Behind a telescope's front opening slides a dust shutter. This part keeps the shutter in its channel and holds it wherever the user leaves it. Datum: the flat seat behind the channel, on the axis; the shutter opens toward +x.

- The part lies on the seat in a round recess of 60.5 mm, held by four M1.6 pan-head screws at x = ±14, y = ±22.5.
- The shutter's back lies 0.1 mm in front of the seat. It is 39 mm wide and slides 36.5 mm.
- Fully open, the shutter leaves a 36 mm circle clear; on the +x side it still covers everything next to that circle.
- Press on the shutter with 2 to 6 N in every position.
- Keep the 36 mm circle clear for light.
- There is 3 mm of room behind the seat, screw heads (1.3 mm) included.
- Salt air; 200 a year; no press tools.

Cover and spring can be one piece of sheet. I use spring-hard phosphor bronze, 0.6 mm thick, which stands salt air. It is laser-cut, and one small bend finishes it.

The disc is 60.1 mm across with a 37 mm hole, so it stays out of the light. The screw holes are 1.8 mm.

A tongue 4 mm wide and 10.6 mm long is cut free beside the hole, centred at x = 21.9. The shutter covers that place both closed and open, so the tongue never drops off its edge.

Bent 3° forward, the free tip stands 0.5 mm proud, and the shutter pushes it back 0.4 mm. The tongue alone has a stiffness of about 20 N/mm. The strip of plate that carries it, 45 mm between screws, has about 12 N/mm. Together they give 7.5 N/mm, or a little over 3 N, to be tested. With screw heads the part takes up 1.9 mm.

The part in FreeCAD (millimetres):

```python
"""Front spring plate."""

from math import cos, radians, sin

import FreeCAD as App
import Part
from FreeCAD import Vector

LOOSE = 0.4
OPENING = 36
CAP_RECESS = 60.5
PLATE_T, TONGUE_L, TONGUE_W, TONGUE_CUT, TONGUE_WEB, TONGUE_R, TONGUE_ANGLE = 0.6, 10, 4, 0.6, 1.3, 6, 3
PAN_HOLE = 1.8
CAP_SCREWS = (28, 45, 2, 2)


def tongue_root(opening, tip):
    return opening / 2 + TONGUE_WEB + TONGUE_CUT + TONGUE_W / 2, tip - TONGUE_L


x, y = tongue_root(OPENING, 0)
angle = radians(TONGUE_ANGLE)
half_bend = TONGUE_R * angle / 2
side = x - TONGUE_W / 2


def bend(radius, turn, straight=0):
    return Vector(
        side,
        y - half_bend + radius * sin(turn) + straight * cos(turn),
        radius * cos(turn) - TONGUE_R - straight * sin(turn),
    )


plate = Part.makeCylinder((CAP_RECESS - LOOSE) / 2, PLATE_T)
cuts = [Part.makeCylinder((OPENING + 1) / 2, PLATE_T)]

dx, dy, nx, ny = CAP_SCREWS
for i in range(nx):
    for j in range(ny):
        pos = Vector((i - (nx - 1) / 2) * dx, (j - (ny - 1) / 2) * dy, 0)
        cuts.append(Part.makeCylinder(PAN_HOLE / 2, PLATE_T, pos))

window = Part.makeBox(
    TONGUE_W + 2 * TONGUE_CUT,
    TONGUE_L + 2 * TONGUE_CUT,
    PLATE_T,
    Vector(side - TONGUE_CUT, y - TONGUE_CUT, 0),
)
cuts.append(window)

top_r = TONGUE_R + PLATE_T
root_bottom = Vector(side, y - TONGUE_CUT, 0)
root_top = Vector(side, y - TONGUE_CUT, PLATE_T)
tip_bottom = bend(TONGUE_R, angle, TONGUE_L - half_bend)
tip_top = bend(top_r, angle, TONGUE_L - half_bend)
profile = Part.Wire([
    Part.makeLine(root_bottom, bend(TONGUE_R, 0)),
    Part.Arc(bend(TONGUE_R, 0), bend(TONGUE_R, angle / 2), bend(TONGUE_R, angle)).toShape(),
    Part.makeLine(bend(TONGUE_R, angle), tip_bottom),
    Part.makeLine(tip_bottom, tip_top),
    Part.makeLine(tip_top, bend(top_r, angle)),
    Part.Arc(bend(top_r, angle), bend(top_r, angle / 2), bend(top_r, 0)).toShape(),
    Part.makeLine(bend(top_r, 0), root_top),
    Part.makeLine(root_top, root_bottom),
])
tongue = Part.Face(profile).extrude(Vector(TONGUE_W, 0, 0))

result = plate.cut(cuts).fuse(tongue).removeSplitter()
Part.show(result)
```
